Each of 200 disinfection robots a year needs a cover for the service hatch in its rear wall, through which its cooling fan also draws air. Measured from the hatch's centre, the opening is 166 × 74 mm with 8 mm corners, and the wall has M3 threads at 87 mm to each side and 36.5 mm above and below. Behind the cover, and hung from two M3 bushes that are welded to its back 60 mm to each side of the centre, sits a duct with a 60 mm fan, whose free ring is about 2,000 mm²; the air reaches it only through a filter of 160 × 20 mm with 5 mm corners, which lies against the cover, centred 24 mm below the hatch's centre. Technicians take the cover off for service, fingers must stay out, and lint has to wipe off.

A flat plate is enough, since the wall around the hatch gives it a seat. At 186 × 86 mm it laps the opening by 10 mm at the sides and 6 mm above and below. It is laser-cut from 1.2 mm DC01, gets the duct's two bushes welded on, and is then powder coated with their threads plugged; the four 3.4 mm holes match the wall's threads.

The grille has 5 rows of 40 holes, 2.8 mm wide at 4 mm pitch, less the four at its corners. It measures 158.8 × 18.8 mm, and the filter covers every hole; the four left out would reach 0.6 mm past the filter's rounded corners and let a little air by unfiltered. The model below is the cut sheet, without the duct's two bushes. The open area is 196 × 6.16 = 1,210 mm², some 60 % of the fan's ring. Larger holes would pass more air but leave less than the present 1.2 mm of steel between them. No finger fits through, and a flat face without louvres wipes clean.

The model, in CadQuery:

```python
"""Vent panel."""

import cadquery as cq

SKIN_T = 1.21
CLEAR = {3: 3.4, 4: 4.5, 5: 5.5, 6: 6.6}  # ISO 273, medium
VENT, VENT_Z, VENT_SCREWS = (186, 86), 290, (174, 73)
GRILLE_Z, GRILLE_PITCH, GRILLE_COUNT, GRILLE_HOLE = 266, 4, (40, 5), 2.8

columns, rows = GRILLE_COUNT

panel = (
    cq.Workplane("XY")
    .box(*VENT, SKIN_T, centered=(True, True, False))
    .edges("|Z")
    .fillet(3)
    .faces(">Z")
    .workplane(origin=(0, 0, 0))
    .rarray(*VENT_SCREWS, 2, 2)
    .hole(CLEAR[3])
    .center(0, GRILLE_Z - VENT_Z)
    .rarray(GRILLE_PITCH, GRILLE_PITCH, columns - 2, rows)
    .hole(GRILLE_HOLE)
    # The end columns lack their outer holes, which would reach past the filter's rounded corners
    .rarray((columns - 1) * GRILLE_PITCH, GRILLE_PITCH, 2, rows - 2)
    .hole(GRILLE_HOLE)
)

result = panel
```
